Wear particles inside our wafer axis must stay there, so its top slot needs a thin cover that the carriage can pass under. The slot is 40 mm wide in an aluminium body. The cover lies on lands in a recess 53 mm wide, held down by magnets.

x counts from the axis's idler end. The recess is bounded by an end cap at x 11 and the drive block at x 2,322. Clamp plates 16 mm long sit at x 19.5 and 2,313.5, each with two M6 screws at y ±18. At the far clamp the screws pass through shim rings 8 mm across and 0.25 mm thick.

A roller at the carriage's middle lifts the cover's underside by 8.5 mm. Rollers 78 mm to either side guide it down, 0.5 mm above its seat. Show it with the carriage at x 1,884. It is flexed at every pass, at 1 m/s, in rooms of 0 to 40 °C, and is wiped with isopropanol. Quantity: 600 a year.

What is wanted is a cover that magnets hold, that flexes at every pass and that does not rust. Hard-rolled 430 stainless band does all three. Stock 50 mm wide overlaps the slot by 5 mm a side, so it is only cut to length, drilled and deburred. Slit band this thin has square edges, which can cut the hand that wipes it. It is therefore ordered with its long edges rounded, to a radius of about 0.07 mm, and its ends and holes are deburred before it is fitted. The model leaves out this rounding.

At 0.15 mm thick it bends easily. Over the rollers it takes a radius of 150 mm, which gives 200,000 × 0.15/(2 × 150) = 100 MPa. It springs flat again behind the carriage, touching down 90 mm from the middle. The wave takes up 0.9 mm of band. The flat blank is therefore 2,309.9 mm long with its two pairs of holes 2,294.9 mm apart, where the model, drawn with the wave, spans 2,309 and 2,294 mm.

The near end has 6.6 mm holes and is clamped fast. The far end must slide, because the aluminium outgrows the steel by about 0.6 mm in 20 K. Its holes are 10 mm, which gives ±1 mm around the 8 mm shim rings, and the rings keep the clamp 0.1 mm above the strip. That end stops 1.5 mm short of the drive block, so 0.5 mm remains when it has slid fully out.

The model, in OpenSCAD:

```openscad
// Sealing strip. Built about the carriage's middle, where the rollers lift it; left alone it lies flat.

$fn = 96;
eps = 0.01;

CLEARANCE_M6 = 6.6;
LENGTH = 2400;
CARRIAGE_X = 1884;
CAP_T = 11;
BLOCK_L = 78;
BASE_END = LENGTH - BLOCK_L;
PLUG_L = 17;
STRIP_W = 50;
STRIP_T = 0.15; // the long edges, drawn square, are ordered rounded to about 0.07
// its wave through the carriage, which bends it to 100 MPa
STRIP_LIFT = 8.5;
STRIP_R = 150;
STRIP_FOOT_X = 90;
STRIP_SHIM_D = 8;
STRIP_FLOAT = 1;
CLAMP_L = 16;
CLAMP_SCREW_Y = 18;
CLAMP_XS = [CAP_T + PLUG_L / 2, BASE_END - PLUG_L / 2];
STRIP_X = [
    CLAMP_XS[0] - CLAMP_L / 2 - CARRIAGE_X,
    CLAMP_XS[1] + CLAMP_L / 2 - STRIP_FLOAT - CARRIAGE_X
];
STRIP_HOLES = [
    [CLAMP_XS[0] - CARRIAGE_X, CLEARANCE_M6],
    [CLAMP_XS[1] - CARRIAGE_X, STRIP_SHIM_D + 2 * STRIP_FLOAT]
];
BOTH = [-1, 1];
ARC_STEPS = 24;

// The angle, in degrees, at which the strip climbs from its seat to the lift roller.
drop = 2 * STRIP_R - STRIP_LIFT;
slope = atan2(STRIP_FOOT_X, drop) - acos(2 * STRIP_R / norm([STRIP_FOOT_X, drop]));

// Points on the foot's bend on side s, at angle a from its seat.
function foot(s, t, a) = [
    s * (STRIP_FOOT_X - (STRIP_R - t) * sin(a)),
    STRIP_R - (STRIP_R - t) * cos(a)
];

// Points on the bend over the lift roller, at angle a from its top.
function brow(t, a) = [
    (STRIP_R + t) * sin(a),
    STRIP_LIFT - STRIP_R + (STRIP_R + t) * cos(a)
];

// One face of the strip, t above its underside, from end to end.
function face_line(t) = concat(
    [[STRIP_X[0], t]],
    [for (i = [0 : ARC_STEPS]) foot(-1, t, slope * i / ARC_STEPS)],
    [for (i = [-ARC_STEPS : ARC_STEPS]) brow(t, slope * i / ARC_STEPS)],
    [for (i = [0 : ARC_STEPS]) foot(1, t, slope * (ARC_STEPS - i) / ARC_STEPS)],
    [[STRIP_X[1], t]]
);

function reversed(points) = [for (i = [len(points) - 1 : -1 : 0]) points[i]];

module strip() {
    difference() {
        rotate([90, 0, 0])
            linear_extrude(height = STRIP_W, center = true)
                polygon(concat(face_line(0), reversed(face_line(STRIP_T))));
        for (hole = STRIP_HOLES, s = BOTH)
            translate([hole[0], s * CLAMP_SCREW_Y, -eps])
                cylinder(d = hole[1], h = STRIP_T + 2 * eps);
    }
}

strip();
```
